This link joins a welding robot's shoulder to its elbow. Datum: shoulder axis at the reducer's face; z along the arm, x forward, y toward the drives.

- Shoulder reducer: 160 mm register; fifteen M10 on 122 and 88 mm circles, heads on 18 mm washers.
- Elbow reducer: z 760, face at y 37, 112 mm register; fifteen M8 on 94 and 66 mm, heads on one hard plate, 111 mm across and 4 mm thick.
- Stop buffers, 30 mm, M8 studs. Shoulder: x −36 and 48, y 14, z 172. Elbow: x 4, z 616 and x −58, z 670, both y 55. Negative x faces back, positive forward.
- Harness, 27 mm, up the outer side, under a guard on four M5: x ±57, z 284 and 420, y −114. Its two clamps take M5: x −22, z 272 and 432, y −81.
- Other threads. Grease drains, M8: x 0, z −35 and 735. Zero mark, M4: x −48 and −24, z 618, y 72. Zeroing gauge, M6: x 20, z 178 and x −22, z 170, both y 30. Left free, M6: x ±28, z 362 and 400, y −12; x ±58, z 290 and 400, y −26.

Near the shoulder, the turning head leaves room up to y 37. The reducer's case, 221 mm across, stands in that room with its screw heads down to y 6, and the head's two stop lugs reach down to y 1, 160 to 220 mm from the axis.

Peak torque: shoulder 2,900 N m in plane or sideways, 5,300 sideways in a crash; elbow 1,330. Every kilogram loads the shoulder motor. 1,500 a year.

Stiffness with little weight calls for a closed box, and a closed box at 1,500 a year calls for a sand casting with a core. I use A356 in T6. The box is about 140 mm wide and 66 mm deep at mid-length, with 10 mm walls, and swells to a 254 mm hub at the shoulder and a 164 mm hub at the elbow.

The core has to come out, so the inner wall has two round pockets, 72 and 58 mm. They weaken the box most when the swivel bends it sideways, across its shallow depth. That wall is therefore 18 mm thick, with a collar inside round each pocket. In a crash the pockets' edges may still see about 130 MPa, which has to be tested.

Under the screw heads the metal is 25 mm thick at the shoulder and 35 mm at the elbow. Both registers are bored from the same side, which keeps the axes parallel. Cast walls beside the harness carry the guard, and cast blocks carry the buffers.

The part in FreeCAD (millimetres):

```python
"""Lower arm. The origin is on the shoulder axis, 142 mm from the reducer's face toward the drives, so y here is the brief's y less 142."""

import math

import FreeCAD as App
import Part
from FreeCAD import Vector

PITCH = {4: 0.7, 5: 0.8, 6: 1, 8: 1.25}
CLEAR = {8: 9, 10: 11}
STOCK = 3  # machining stock on castings
LEAD = 0.5  # lead-in chamfer


def polar(r, angle, centre=(0, 0)):
    return centre[0] + r * math.cos(math.radians(angle)), centre[1] + r * math.sin(math.radians(angle))


def swung(corners, angle, centre=(0, 0)):
    """The outline turned anticlockwise about its origin, which then lies at centre."""
    return [(*polar(v, angle + 90, polar(u, angle, centre)), *radius) for u, v, *radius in corners]


def oblong(u0, u1, v0, v1, r=0):
    return [(u0, v0, r), (u1, v0, r), (u1, v1, r), (u0, v1, r)]


def four(u0, u1, v0, v1):
    return [corner[:2] for corner in oblong(u0, u1, v0, v1)]


LOWER_ARM = 760
ELBOW_AXIS = (0, LOWER_ARM)
BUFFER_D = 30
LARGE_FACE, LARGE_HUB, LARGE_OUT_PCDS = 97, 160, (122, 88)  # swivel and shoulder
MEDIUM_FACE, MEDIUM_HUB, MEDIUM_OUT_PCDS = 79, 112, (94, 66)  # elbow
L_MOTOR_Y = -45
U_MOTOR_Y = -26


def output_spots(out_pcds, centre=(0, 0), first=90):
    """Three clusters of five screws between the reducer's spur gears."""
    outer, inner = out_pcds
    return [polar(pcd / 2, first + 120 * k + a, centre) for k in range(3) for pcd, a in ((outer, -20), (outer, 0), (outer, 20), (inner, -12), (inner, 12))]


BLOCK_SIDES = (-36, 48)
BLOCK_BUFFER = (-128, 172)
ARM_ROWS = [(10, 116, -176, -132), (60, 106, -192, -134), (110, 91, -205, -140), (190, 76, -216, -151), (280, 70, -220, -154), (370, 69, -220, -154),
            (460, 69, -218, -154), (540, 69, -208, -148), (620, 70, -188, -131), (690, 72, -167, -114), (750, 74, -152, -109)]  # z, half width, outer and inner face
ARM_WALL, ARM_BEVEL = 10, 20
INNER_WALL, COLLAR_W, COLLAR_Y = 18, 30, -184  # the wall with the two pockets is thicker, and a collar inside frames each
HUB_R, HUB_Y, TOP_HUB_R, TOP_HUB_Y = 127, (-178, -108), 82, (-155, -101)
L_FACE_Y, U_FACE_Y = L_MOTOR_Y - LARGE_FACE, U_MOTOR_Y - MEDIUM_FACE
L_HEADS_Y = -167
U_HEADS_Y = -140
U_SEAT_D = 112
U_DRAIN = (0, -25)
HUB_LUG, HUB_LUG_Y = swung(oblong(TOP_HUB_R - 6, TOP_HUB_R + 9, -10, 10, 3), 157, ELBOW_AXIS), (-142, -120)
POCKETS = [(300, 76), (462, 62)]  # z, diameter
EDGE_HOLES = four(-58, 58, 290, 400)
GUARD_Z, GUARD_HALF, GUARD_Y = (268, 436), 64, -256
GUARD_SCREWS = four(-57, 57, GUARD_Z[0] + 16, GUARD_Z[1] - 16)
ARM_CLIPS, ARM_CLIP_Y = [(-22, GUARD_Z[0] + 4), (-22, GUARD_Z[1] - 4)], -223
BOSS_BUFFERS = [(4, -87, 616), (-58, -87, 670)]  # the elbow's two, on the boss and its rib
MARK_AT, MARK_HOLES = (-36, 618), [(-12, 0), (12, 0)]


def spot(axis, level, at=(0, 0)):
    u, v = at[:2]
    return Vector(*{"X": (level, u, v), "Y": (u, level, v), "Z": (u, v, level)}[axis[-1]])


def rounded(corners):
    """For each corner of an outline: where its arc starts, the arc's middle, where it ends, and its radius."""
    arcs = []
    for before, here, after in zip(corners[-1:] + corners[:-1], corners, corners[1:] + corners[:1]):
        p, r = Vector(here[0], here[1], 0), here[2] if len(here) > 2 else 0
        if not r:
            arcs.append((p, p, p, 0))
            continue
        a = (Vector(before[0], before[1], 0) - p).normalize()
        b = (Vector(after[0], after[1], 0) - p).normalize()
        half = math.acos(a.dot(b)) / 2
        arcs.append((p + a * (r / math.tan(half)), p + (a + b).normalize() * (r / math.sin(half) - r), p + b * (r / math.tan(half)), r))
    return arcs


def inset(corners, by):
    """The outline that lies so far inside this one."""
    hand = math.copysign(1, sum(a[0] * b[1] - b[0] * a[1] for a, b in zip(corners, corners[1:] + corners[:1])))
    moved = []
    for before, here, after in zip(corners[-1:] + corners[:-1], corners, corners[1:] + corners[:1]):
        p = Vector(here[0], here[1], 0)
        a = (p - Vector(before[0], before[1], 0)).normalize()
        b = (Vector(after[0], after[1], 0) - p).normalize()
        q = p + Vector(-(a + b).y, (a + b).x, 0) * (hand * by / (1 + a.dot(b)))
        moved.append((q.x, q.y, max(here[2] - by * hand * math.copysign(1, a.cross(b).z), 2) if here[2:] and here[2] else 0))
    return moved


def outline(corners, origin, u, v):
    """The wire through the corners, drawn from the origin along the directions u and v."""
    def put(p):
        return origin + u * p.x + v * p.y

    arcs, edges = rounded(list(corners)), []
    for (start, middle, end, r), following in zip(arcs, arcs[1:] + arcs[:1]):
        if r:
            edges.append(Part.Arc(put(start), put(middle), put(end)).toShape())
        edges.append(Part.LineSegment(put(end), put(following[0])).toShape())
    return Part.Wire(edges)


def section(axis, level, corners):
    return outline(corners, spot(axis, level), spot(axis, 0, (1, 0)), spot(axis, 0, (0, 1)))


def lofted(axis, sections, ruled=False):
    return Part.makeLoft([section(axis, level, corners) for level, corners in sections], True, ruled, False, 8)


def prism(axis, corners, start, end, edges=(0, 0), draft=0):
    """Extrudes an outline from one level to another, narrowing by the draft, with the edges of its two ends rounded."""
    way = spot(axis, math.copysign(1, end - start))
    if draft:
        narrowed = inset(corners, abs(end - start) * math.tan(math.radians(draft)))
        solid = lofted(axis, [(start, corners), (end, narrowed)], ruled=True)
    else:
        solid = Part.Face(section(axis, start, corners)).extrude(way * abs(end - start))
    for r, pick in zip(edges, (min, max)):
        if r:
            cap = pick(solid.Faces, key=lambda face: face.CenterOfMass.dot(way))
            solid = solid.makeFillet(r, cap.Edges)
    return solid


def turned(axis, profile, at=(0, 0), seam=187):
    """Revolves a half section of (radius, level) about the axis."""
    way, side = spot(axis, 1), spot(axis, 0, polar(1, seam))
    face = Part.Face(outline(profile, Vector(0, 0, 0), side, way))
    return face.revolve(Vector(0, 0, 0), way, 360).translated(spot(axis, 0, at))


def rod(axis, d, start, end, at=(0, 0), edges=(0, 0)):
    return turned(axis, [(0, start), (d / 2, start, edges[0]), (d / 2, end, edges[1]), (0, end)], at, seam=0)


def creases(joined, feature):
    """The edges where the feature's faces meet the rest of the part."""
    box = feature.BoundBox
    box.enlarge(0.1)
    skin = Part.makeCompound(feature.Faces)
    rims = Part.makeCompound([e for e in feature.Edges if not e.Degenerated])
    found = []
    for e in joined.Edges:
        if e.Degenerated:
            continue
        first, last = e.ParameterRange
        points = [e.valueAt(first + t * (last - first)) for t in (0.21, 0.47, 0.83)]
        if not all(box.isInside(p) for p in points):
            continue
        spots = [Part.Vertex(p) for p in points]
        if all(s.distToShape(skin)[0] < 0.01 for s in spots) and all(s.distToShape(rims)[0] > 1e-3 for s in spots):
            found.append(e)
    return found


def blended(part, features, r, cut=False):
    """Adds or cuts features and fillets the crease that they make."""
    joined = part.cut(features) if cut else part.fuse(features).removeSplitter()
    return joined.makeFillet(r, [e for feature in features for e in creases(joined, feature)])


def pad(way, top, floor, u0, u1, v0, v1):
    out = float(way[0] + "1")
    return [prism(way, oblong(u0, u1, v0, v1), floor, top + out)]


def bore(way, top, floor, d, at=(0, 0), lead=0):
    into, r, depth = -float(way[0] + "1"), d / 2, abs(floor - top)
    mouth = [(r + lead, 0), (r, lead)] if lead else [(r, 0)]
    profile = [(0, 0)] + mouth + [(r, depth), (0, depth)]
    return [turned(way, [(radius, top + into * deep) for radius, deep in profile], at)]


def holes(way, top, spots, d, depth, kind="drill"):  # drill, sink, tap, tap through
    into, r = -float(way[0] + "1"), d / 2
    # The drill that starts these holes, and how deep its full diameter goes
    drill, drilled = d, depth
    if kind.startswith("tap"):
        drill = round(d - PITCH[d] + 0.01, 1)
        if kind == "tap":
            drilled = depth + 2 * PITCH[d]
    point = 0 if kind == "sink" else drill / 2 * math.tan(math.radians(20))
    profile = [(0, -1), (r, -1), (r, depth)]
    if drill < d:
        profile.append((drill / 2, depth))
    if drilled > depth:
        profile.append((drill / 2, drilled))
    profile.append((0, drilled + point))
    tool = turned(way, [(radius, top + into * deep) for radius, deep in profile])
    return [tool.translated(spot(way, 0, at)) for at in spots]


BUFFER_TAPS = [holes(way, x, [at], 8, 14, "tap") for way, (x, *at) in zip(("-X", "+X", "+X", "-X"), [*((x, *BLOCK_BUFFER) for x in BLOCK_SIDES), *BOSS_BUFFERS])]
ARM_WORK = dict(
    l_register=bore("+Y", L_FACE_Y + 4, L_FACE_Y, LARGE_HUB, lead=LEAD),
    u_register=bore("+Y", U_FACE_Y + 4, U_FACE_Y, MEDIUM_HUB, ELBOW_AXIS, lead=LEAD),
    l_screws=holes("+Y", L_FACE_Y, output_spots(LARGE_OUT_PCDS), CLEAR[10], L_FACE_Y - L_HEADS_Y + STOCK),
    u_screws=holes("+Y", U_FACE_Y, output_spots(MEDIUM_OUT_PCDS, ELBOW_AXIS), CLEAR[8], U_FACE_Y - U_HEADS_Y + STOCK),
    user_holes=holes("+Y", -154, four(-28, 28, 362, 400), 6, 12, "tap"),
    edge_faces=holes("+Y", -154, EDGE_HOLES, 10, 14, "sink"),
    edge_holes=holes("+Y", -168, EDGE_HOLES, 6, 8, "tap"),
    mark_holes=holes("+Y", -70, swung(MARK_HOLES, 0, MARK_AT), 4, 10, "tap"),
    block_holes=holes("+Y", -112, [(20, 178), (-22, 170)], 6, 12, "tap"),
    l_heads=bore("-Y", L_HEADS_Y - STOCK, L_HEADS_Y, 144),
    u_heads=bore("-Y", U_HEADS_Y - STOCK, U_HEADS_Y, U_SEAT_D, ELBOW_AXIS),
    l_drain=holes("-Y", L_HEADS_Y, [(0, -35)], 8, L_FACE_Y - L_HEADS_Y, "tap through"),
    u_drain=holes("-Y", U_HEADS_Y, swung([U_DRAIN], 0, ELBOW_AXIS), 8, U_FACE_Y - U_HEADS_Y, "tap through"),
    guard_face=pad("-Y", GUARD_Y - STOCK, GUARD_Y, -GUARD_HALF - 4, GUARD_HALF + 4, GUARD_Z[0] - 8, GUARD_Z[1] + 8),
    guard_screws=holes("-Y", GUARD_Y, GUARD_SCREWS, 5, 11, "tap"),
    clip_faces=holes("-Y", ARM_CLIP_Y - 2, ARM_CLIPS, 20, 2, "sink"),
    clip_screws=holes("-Y", ARM_CLIP_Y, ARM_CLIPS, 5, 15, "tap through"))


def arm_section(half, outer, inner):
    bevel = min(ARM_BEVEL, 0.36 * (inner - outer))
    return [(half, outer, 14), (half, inner - bevel, 14), (half - bevel, inner, 14), (bevel - half, inner, 14), (-half, inner - bevel, 14), (-half, outer, 14)]


def arm_casting():
    core = lofted("Z", [(z, inset(arm_section(half, outer, inner - INNER_WALL + ARM_WALL), ARM_WALL)) for z, half, outer, inner in ARM_ROWS[2:-2]])
    for z, d in POCKETS:
        core = core.cut(turned("Y", [(0, COLLAR_Y), (d / 2 + COLLAR_W, COLLAR_Y, 12), (d / 2 + 2.5 * COLLAR_W, -150), (0, -150)], (0, z)))

    part = lofted("Z", [(z, arm_section(*row)) for z, *row in ARM_ROWS])
    part = blended(part, [rod("Y", 2 * HUB_R, *HUB_Y, edges=(14, 3))], 20)
    part = blended(part, [rod("Y", 2 * TOP_HUB_R, *TOP_HUB_Y, ELBOW_AXIS, edges=(10, 3))], 20)
    part = blended(part, [prism("Y", HUB_LUG, *HUB_LUG_Y, edges=(2, 2))], 2)
    # Stop block at the shoulder, stop boss at the elbow, walls of the harness channel
    part = part.fuse(prism("Y", oblong(*BLOCK_SIDES, 112, 200, 10), -160, -112, edges=(0, 2))).removeSplitter()
    part = blended(part, [prism("Y", oblong(-67, 4, 590, 642, 20), -160, -70, edges=(0, 8), draft=2)], 12)
    (front, *on_boss), (back, *on_rib) = BOSS_BUFFERS
    part = part.fuse(prism("X", [(-150, 625), (-96, 625), (-102, 690), (-150, 690)], back + 4, -6, edges=(5, 5))).removeSplitter()
    part = part.fuse(prism("Y", [(back, 620), (-10, 620), (-10, 668, 6), (-42, on_rib[1] + 17, 4), (back, on_rib[1] + 17, 2)], -150, -71)).removeSplitter()
    part = part.fuse(rod("X", BUFFER_D + 1, front - 14, front, on_boss)).removeSplitter()
    for side in (-1, 1):
        wall = prism("X", [(-195, GUARD_Z[0] - 14), (GUARD_Y - STOCK, GUARD_Z[0], 6), (GUARD_Y - STOCK, GUARD_Z[1], 6), (-195, GUARD_Z[1] + 8)], side * (GUARD_HALF - 14), side * (GUARD_HALF + 2), edges=(2, 2))
        part = blended(part, [wall], 5)
    part = blended(part, [rod("Y", 18, ARM_CLIP_Y - 2, -214, at) for at in ARM_CLIPS], 3)
    # The arm is cored out through its two round pockets
    part = part.cut(core)
    for z, d in POCKETS:
        pocket = turned("Y", [(0, COLLAR_Y - 2), (d / 2 - 2, COLLAR_Y - 2), (d / 2 - 2, -157), (d / 2 + 4, -149), (0, -149)], (0, z))
        part = blended(part, [pocket], 3, cut=True)
    # The hub is a cup over the reducer's screws; the output screws lie in dishes
    return part.cut([
        turned("Y", [(0, -100), (115, -100), (114, L_FACE_Y + 2, 3), (86, L_FACE_Y + 2), (85, L_FACE_Y + 4), (0, L_FACE_Y + 4)]),
        turned("Y", [(0, L_HEADS_Y - STOCK), (79, L_HEADS_Y - STOCK, 6), (105, -225), (0, -225)]),
        turned("Y", [(0, U_HEADS_Y - STOCK), (61, U_HEADS_Y - STOCK, 4), (72, -195), (0, -195)], ELBOW_AXIS)])


part = arm_casting()
part = part.cut([tool for tools in [*ARM_WORK.values(), *BUFFER_TAPS] for tool in tools])

result = part.removeSplitter()
Part.show(result)
```
